- Turns an air cylinder's push into equal, opposite 2 mm strokes of two wafer carriers. It swings 3.2°.
- Datum: shaft axis, and the top face (z = 0). A second linkage, this one turned over, faces it 10 mm above.
- Bearings: two, 16 mm outside and 5 mm wide, with a 2 mm ring between them, from z = 0 down to -12. A flat retainer covers them, with M3 screws 16 mm from the axis, at 72° and 252°.
- Pins, 4 mm, pressed 7.5 mm deep from the top: carrier links at (12, 36) and (-12, -36), cylinder at (18, -96).
- Stops: M5 screws at y = -138, z = -4, one each side. They meet hard buttons with 4 mm feet and heads 1.5 mm thick; the shut stop's face is at x = 6.5.
- Room: screw heads on the shaft's flange end at z = -16; a cover stands at y = -150.
- Loads: cylinder 12.7 N, links 20.7 N, stops 4.9 N.
- 300 a year, cleanroom.

Pins on opposite sides of the shaft, both 36 mm off in y, drive the two carriers equally and oppositely. Any error in their places would upset the centring, so bearing seat and pin holes are machined in one set-up.

The rocker is milled from aluminium 6061-T6 and anodised. The plate is 8 mm thick, which takes the full 7.5 mm of the pins' feet. Only the hub is deeper: its 12 mm seat holds both bearings and their ring between a 1.5 mm lip and the retainer. The lip ends 2.5 mm above the flange's screw heads.

The lever is 10 mm wide, so a 1.5 mm button brings its contact face to x = 6.5. Where it leaves the body, 48 mm from the cylinder's pin, the stress is 12.7 x 48/133 = 4.6 MPa.

The stops' long arm makes setting fine: one turn of an M5 screw, 0.8 mm, moves a carrier 0.8 x 36/138 = 0.21 mm. The lever ends 6 mm short of the cover.

Turned over, the same part serves the second linkage.

CAD program (build123d, mm):

```python
"""Rocker. Both bearings and the ring between them lie in one bore, between the lip and the retainer.
Here z = 0 is the lip's upper face, 12 mm below the brief's datum: the top face lies at z = 12."""

from math import cos, radians, sin
from build123d import *

HANG = (Align.CENTER, Align.CENTER, Align.MAX)
UP = (0, 0, 1)
RIGHT = (1, 0, 0)
BOTH = (1, -1)
TIGHT = 0.01
LEAD_IN = 0.3
BASE_T = 10
PLATE_T = 8
FLOOR_T = 10
FLOOR_Z = BASE_T + FLOOR_T
GUIDE_Y = 36
GUIDE_H = 16
RAIL_SEAT = 1
SLIDE_T = 9
RAIL_Z = FLOOR_Z - RAIL_SEAT
SLIDE_Z = RAIL_Z + GUIDE_H
SLIDE_TOP = SLIDE_Z + SLIDE_T
SMALL_BEARING, LARGE_BEARING = (4, 5.6, 9, 4), (8, 10.6, 16, 5)  # 684 and 688: bore, inner ring, outside, width
HUB_SEAT = LARGE_BEARING[2] - TIGHT
PIN_D = SMALL_BEARING[0]
ARM_PIN, LEVER_PIN = (12, GUIDE_Y), (18, -96)
ROCKER_PINS = [ARM_PIN, (-ARM_PIN[0], -ARM_PIN[1]), LEVER_PIN]
HUB_D, HUB_H, HUB_LIP, HUB_BORE, LEVER_W = 24, 12, 1.5, 14, 10
LEVER_END, LEVER_CORNER = [(-LEVER_W / 2, -144), (LEVER_W / 2, -144)], 2
ROCKER_OUTLINE = [(19, 42), (7, 42), (-13, 5), (-19, -42), (-LEVER_W / 2, -48), *LEVER_END, (LEVER_W / 2, -109), (25, -102), (25, -90), (LEVER_W / 2, -78), (LEVER_W / 2, -22), (13, -5)]
ROCKER_Z = SLIDE_TOP - HUB_H
ROCKER_CORNER = 5.5
RETAINER_SCREW_R = 16
RETAINER_ANGLE = 72
STOP_Y = -138
STOP_Z = SLIDE_TOP - PLATE_T / 2


def facing(way, x, y, z):
    """A place whose z axis points that way."""
    return Plane((x, y, z), x_dir=UP if way[2] == 0 else RIGHT, z_dir=way).location


def drill(places, diameter, depth):
    with Locations(*places):
        Cylinder(diameter / 2, depth, align=HANG, mode=Mode.SUBTRACT)


def ream(places, diameter, depth):
    """A fitting hole with a lead-in."""
    drill(places, diameter, depth)
    with Locations(*places):
        Cone(diameter / 2, diameter / 2 + LEAD_IN, LEAD_IN, align=HANG, mode=Mode.SUBTRACT)


def corners(sketch, *points):
    return [sketch.vertices().sort_by_distance((*point, 0))[0] for point in points]


RETAINER_SCREWS = [(k * RETAINER_SCREW_R * cos(radians(RETAINER_ANGLE)), k * RETAINER_SCREW_R * sin(radians(RETAINER_ANGLE))) for k in BOTH]

with BuildPart() as rocker:
    with BuildSketch(Plane.XY.offset(HUB_H)) as outline:
        Polygon(*ROCKER_OUTLINE, align=None)
        fillet(outline.vertices().sort_by(Axis.Y)[2:], ROCKER_CORNER)
        fillet(corners(outline, *LEVER_END), LEVER_CORNER)
    extrude(amount=-PLATE_T)
    with Locations((0, 0, HUB_H)):
        Cylinder(HUB_D / 2, HUB_H + HUB_LIP, align=HANG)
    drill([(0, 0, HUB_H)], HUB_BORE, HUB_H + HUB_LIP)
    ream([(0, 0, HUB_H)], HUB_SEAT, HUB_H)
    ream([(x, y, HUB_H) for x, y in ROCKER_PINS], PIN_D, PLATE_T)
    drill([(x, y, HUB_H) for x, y in RETAINER_SCREWS], 3, PLATE_T)  # M3
    ream([facing((i, 0, 0), i * LEVER_W / 2, STOP_Y, STOP_Z - ROCKER_Z) for i in BOTH], PIN_D, LEVER_W / 2)

result = rocker.part
```
